Twenty track wheels per machine, 150 machines a year: 3,000 caps. Each closes the outer end of a wheel's hub against sand and salt water, goes on by hand, and must come off with a screwdriver and go back on again.

Depths count inward from the wheel's outer face. The hub's end is 6 mm deep and 59.5 mm across. Its bore is 51.9 mm, with a groove from 8.5 to 11.5 mm deep, cut 0.7 mm into the wall. The outer bearing starts at 20 mm. The spindle's end comes up to 1 mm below the wheel's face, with an M16 nut just behind it. The track's edge lies 5 mm outside the wheel's face, and the cap shouldn't stand out beyond it. There is no load except knocks and thrown sand.

3,000 a year pays for a mould, and the snap fit asks for a plastic that stretches and recovers. HDPE does, and it doesn't mind salt water.

The cap is a shallow cup with 2 mm walls. Its top stands 4 mm outside the wheel, inside the track's edge, and its inside clears the spindle by 3 mm. The skirt goes 7 mm into the bore and stops well short of the bearing.

A barb round the skirt stands 0.55 mm over the bore's wall, a strain of about 2 percent as it goes in. HDPE squeezed that far pushes back with some 14 MPa, which on the skirt's section of 2 x 7 mm is 200 N along the hoop, or 1,200 N outward all round. The long lead-in (22 degrees, friction 0.25) turns that into about 900 N of push. That is too much for a thumb, so one side goes in first and the heel of the hand brings the rest home, a quarter of the rim at a time with some 225 N. Its return is 45 degrees, so it holds but also lets go. For the screwdriver, the rim of a 58 mm flange stands 1.5 mm off the hub's end all round. The mould parts under that flange, and two slides form the neck above the barb.

The skirt is 0.05 mm clear of the bore all round, so a barb with even 0.1 mm of end play would keep out sand but not salt water: nothing would press on the hub. The barb therefore sits 0.3 mm nearer the flange than that. Its return overlaps the groove's edge by 0.2 mm, wedges there and draws the flange down on the hub's end. A smear of waterproof grease goes on the neck at each fitting and fills the gap round the skirt.

CAD program (CadQuery, mm):

```python
"""Wheel cap. The barb on its skirt has a long lead-in and a 45 degree return; it is prised out by its flange.

z = 0 is the wheel's outer face and z points out of the wheel, so depths in the hub are negative.
"""

import cadquery as cq

WHEEL_BEARING = (25, 52, 15)
NYLON_PRESS = 0.09
WHEEL_HUB_DEPTHS = (6, 62)
WHEEL_SEAT = WHEEL_BEARING[1] - NYLON_PRESS
CAP_RISE, CAP_WALL, CAP_SKIRT, CAP_BARB = 4, 2, 7, 0.55
CAP_FLANGE, CAP_PRY_GAP = (58, 3), 1.5  # a screwdriver goes in under the flange's rim
CAP_GROOVE = (8.5, 3, 0.7)  # in the hub: depth of its outer side, width, and how deep it is cut


def outline(points):
    """A polygon; a third number at a point rounds that corner."""
    corners = [p[:2] for p in points]
    sketch = cq.Sketch().polygon(corners + corners[:1])
    for p in points:
        if len(p) > 2 and p[2]:
            sketch = sketch.vertices(cq.NearestToPointSelector((p[0], p[1], 0))).fillet(p[2]).reset()
    return sketch


def turned(outside, inside):
    """The solid of revolution about z between two outlines."""
    return cq.Workplane("XZ").placeSketch(outline(outside + inside[::-1])).revolve(360, (0, 0, 0), (0, 1, 0))


CAP_LEDGE, CAP_LAND = -CAP_GROOVE[0] - CAP_BARB + 0.2, 1  # as moulded, the return overlaps the groove's edge by 0.2: it wedges there and draws the flange down
CAP_CREST = CAP_LEDGE - CAP_LAND

seat, skirt, hub, rim = WHEEL_SEAT / 2, WHEEL_SEAT / 2 - 0.05, -WHEEL_HUB_DEPTHS[0], CAP_FLANGE[0] / 2
end, top = hub - CAP_SKIRT, hub + CAP_FLANGE[1]
outside = [(skirt - 0.7, end), (seat + CAP_BARB, CAP_CREST), (seat + CAP_BARB, CAP_LEDGE), (skirt, CAP_LEDGE + CAP_BARB + 0.05), (skirt, hub), (seat + 1.3, hub), (seat + 1.5, hub + CAP_PRY_GAP),
           (rim, hub + CAP_PRY_GAP), (rim - 0.05, top), (skirt, top), (skirt - 0.2, CAP_RISE - 1.5, 4), (8, CAP_RISE), (0, CAP_RISE)]
inside = [(skirt - CAP_WALL, end), (skirt - CAP_WALL - 0.3, CAP_RISE - CAP_WALL - 1.3, 2), (8, CAP_RISE - CAP_WALL), (0, CAP_RISE - CAP_WALL)]

result = turned(outside, inside)
```
